The lowest panel of a hand-pushed hospital robot hides the base plate's edge and takes knocks from beds and shoes. Origin: the lamp's axis at floor level, y to the rear.

- Base plate, 155 to 160 mm high: front at y = -350, rear at y = 305, flanks that close in by 1.5° to front and rear from x = ±212 at y = 0, and a round bulge of 241 mm radius on each side.
- Ten M5 pillars end at height 215: (±180, -260), (±183, 141), (±203, ±70), (0, -322), (0, 208).
- Upper panels, 4 mm thick, stand just above it at height 219. Their outer faces are at y = -345 and 230, with flanks that close in likewise from x = ±207, and bulges of 236 mm radius. Cleats inside them rest on the skirt's top, and their 10 mm holes drop over the heads of the M5 screws in all pillars but the two at x = 0.
- Wheels 125 mm high swivel below. The heads of their castors, at (±190, -300) and (±190, 240), are 145 mm high out to a radius of 23 mm.
- The mains cord enters through an M20 gland on the left flank, y = -277, height 183.
- Wiped with disinfectant; 300 a year.

A closed ring with bulges and rounded corners would need many folds and seams in metal. Vacuum forming makes it in one piece of ABS that gives when kicked, and 300 a year suits a single hollow tool. The tool's surface is half as large again as its mouth, 0.44 to 0.29 m², so the sheet must start at 6 mm to leave a wall of 4 mm on average.

The wall runs from 147 to 219 mm. It covers the base plate's edge and still clears the wheels by 22 mm, but the castors' heads by only 2 mm, so it can't go lower. At its foot it stands 7 mm outside the base plate, which leaves 2 to 3 mm inside the 4 mm wall. A 3° draft frees it from the tool, and the top edge is rounded to 7 mm.

The top is routed open, but a ledge stays that reaches 6 mm inside the upper panels' faces, so they close against it. Ten lugs, 20 mm wide, reach in from the ledge to the pillars. A 20.5 mm hole takes the gland.

The part in CadQuery (millimetres):

```python
"""Skirt."""

import math
import cadquery as cq

HALF, FRONT, BULGE = 207, -345, 236  # half width, front face, radius of the side bulges
BOW, FRONT_R, FLANK_DRAFT = 2400, 42, 1.5
REAR, REAR_R = 230, 75
WALL = 4
CLEAT_REACH = 16
CLEAT_Y = (-260, 141)
BULGE_CLEAT = (203, 70)
SKIRT_LOW, SKIRT_TOP, SKIRT_PROUD, SKIRT_DRAFT, SKIRT_EDGE = 147, 219, 12, 3, 7
SKIRT_REAR, SKIRT_REAR_R = 300, 62
SKIRT_LUG, SKIRT_ENDS = 10, (-322, 208)
GLAND_Y, GLAND_Z, GLAND_HOLE = -277, (SKIRT_LOW + SKIRT_TOP) / 2, 20.5
CLEAR = {3: 3.4, 4: 4.5, 5: 5.5, 6: 6.6, 8: 9}
SIDES = (-1, 1)
TILT = math.radians(FLANK_DRAFT)
LEAN = math.tan(TILT)


def flank_x(y, grow=0):
    return HALF + grow - abs(y) * LEAN


def flank(side, y, z, grow=0):
    """A place on a shell's flank, z outward."""
    lean = math.copysign(LEAN, y)
    return cq.Location(cq.Plane((side * flank_x(y, grow), y, z), (-lean, side, 0), (side, lean, 0)))


FLANK_CLEATS = [(side, y) for y in CLEAT_Y for side in SIDES]
CLEAT_POINTS = [
    (flank(side, y, 0, -WALL) * cq.Location((0, 0, -CLEAT_REACH))).toTuple()[0][:2] for side, y in FLANK_CLEATS
]
CLEAT_POINTS += [(i * BULGE_CLEAT[0], j * BULGE_CLEAT[1]) for i in SIDES for j in SIDES]
SKIRT_POINTS = CLEAT_POINTS + [(0, y) for y in SKIRT_ENDS]
GLAND = (
    flank(-1, GLAND_Y, SKIRT_LOW, SKIRT_PROUD)
    * cq.Location((0, 0, 0), (1, 0, 0), -SKIRT_DRAFT)
    * cq.Location((0, GLAND_Z - SKIRT_LOW, 0))
)


def arc_points(x, y, r, start, end):
    """Start, middle and end of an arc about (x, y). A negative r puts it on the far side of the centre."""
    return [(x + r * math.cos(a), y + r * math.sin(a)) for a in (start, (start + end) / 2, end)]


def flank_round(grow, inset, centre_y, radius, r):
    """The rounding from the front half of the flank to a circle about (0, centre_y). A hollow one has a negative r."""
    width = HALF + grow - r / math.cos(TILT)
    reach = radius + grow - r
    a = 1 + LEAN**2
    b = width * LEAN - centre_y
    y = (-b - math.sqrt(b**2 - a * (width**2 + centre_y**2 - reach**2))) / a
    x = width + y * LEAN
    return arc_points(x, y, r - inset, -TILT, math.atan2(y - centre_y, x))


def plan(z, grow=0, rear=REAR, rear_r=REAR_R, blend=6, inset=0):
    """The cabinet's plan with its bulges, grown all round, then drawn in square to its edges by inset."""
    front = flank_round(grow, inset, FRONT + BOW, BOW, FRONT_R + grow)
    hollow = flank_round(grow, inset, 0, BULGE, -blend)
    rear_y = rear - rear_r
    rear_x = flank_x(rear_y, grow) - (rear_r + grow) / math.cos(TILT)
    back = arc_points(rear_x, rear_y, rear_r + grow - inset, TILT, math.pi / 2)

    rear_hollow = [(x, -y) for x, y in hollow]
    bulge = [rear_hollow[2], (BULGE + grow - inset, 0), hollow[2]]
    right = [back[::-1], rear_hollow, bulge, hollow[::-1], front]
    bow = [front[2], (0, FRONT - grow + inset), (-front[2][0], front[2][1])]
    left = [[(-x, y) for x, y in arc[::-1]] for arc in right[::-1]]

    last = back[2]
    shape = cq.Workplane("XY", origin=(0, 0, z)).moveTo(*last)
    for start, middle, end in right + [bow] + left:
        if math.dist(last, start) > 1e-6:
            shape = shape.lineTo(*start)
        shape = shape.threePointArc(middle, end)
        last = end
    return shape.close()


def skirt_body(inset):
    top = SKIRT_TOP - inset
    size = (SKIRT_PROUD - inset, SKIRT_REAR, SKIRT_REAR_R, 6 + inset)
    low = plan(SKIRT_LOW, *size).val()
    high = plan(top, *size, inset=(top - SKIRT_LOW) * math.tan(math.radians(SKIRT_DRAFT))).val()
    body = cq.Workplane(obj=cq.Solid.makeLoft([low, high], True))
    return body.faces(">Z").edges().fillet(SKIRT_EDGE - inset)


def corner(face, upright):
    """Whether two edges of a level face meet at an angle on an upright edge."""
    point = cq.Vector(upright.Center().x, upright.Center().y, face.Center().z)
    ways = [e.tangentAt(end) for e in face.Edges() for end in (0, 1) if (e.positionAt(end) - point).Length < 1e-4]
    return abs(ways[0].dot(ways[1])) < 0.95


top = cq.Plane((0, 0, SKIRT_TOP))

# lugs stay for the pillars
opening = plan(SKIRT_TOP, -WALL - 2).extrude(-(WALL + 1))
for x, y in SKIRT_POINTS:
    turn = math.copysign(90, y) if x == 0 else 90 - math.copysign(90, x)
    lug = (
        cq.Workplane(top)
        .center(2 * SKIRT_LUG, 0)
        .slot2D(6 * SKIRT_LUG, 2 * SKIRT_LUG)
        .extrude(-(WALL + 1))
        .rotate((0, 0, 0), (0, 0, 1), turn)
        .translate((x, y, 0))
    )
    opening = opening.cut(lug)
opening_top = opening.faces(">Z").val()
opening = opening.edges("|Z").filter(lambda e: corner(opening_top, e)).fillet(3)

holes = cq.Workplane(top).pushPoints(SKIRT_POINTS).circle(CLEAR[5] / 2).extrude(-(WALL + 1))
gland = cq.Workplane(cq.Plane(GLAND * cq.Location((0, 0, 1)))).circle(GLAND_HOLE / 2).extrude(-(WALL + 2))

result = skirt_body(0).cut(skirt_body(WALL)).cut(opening).cut(holes).cut(gland)
```
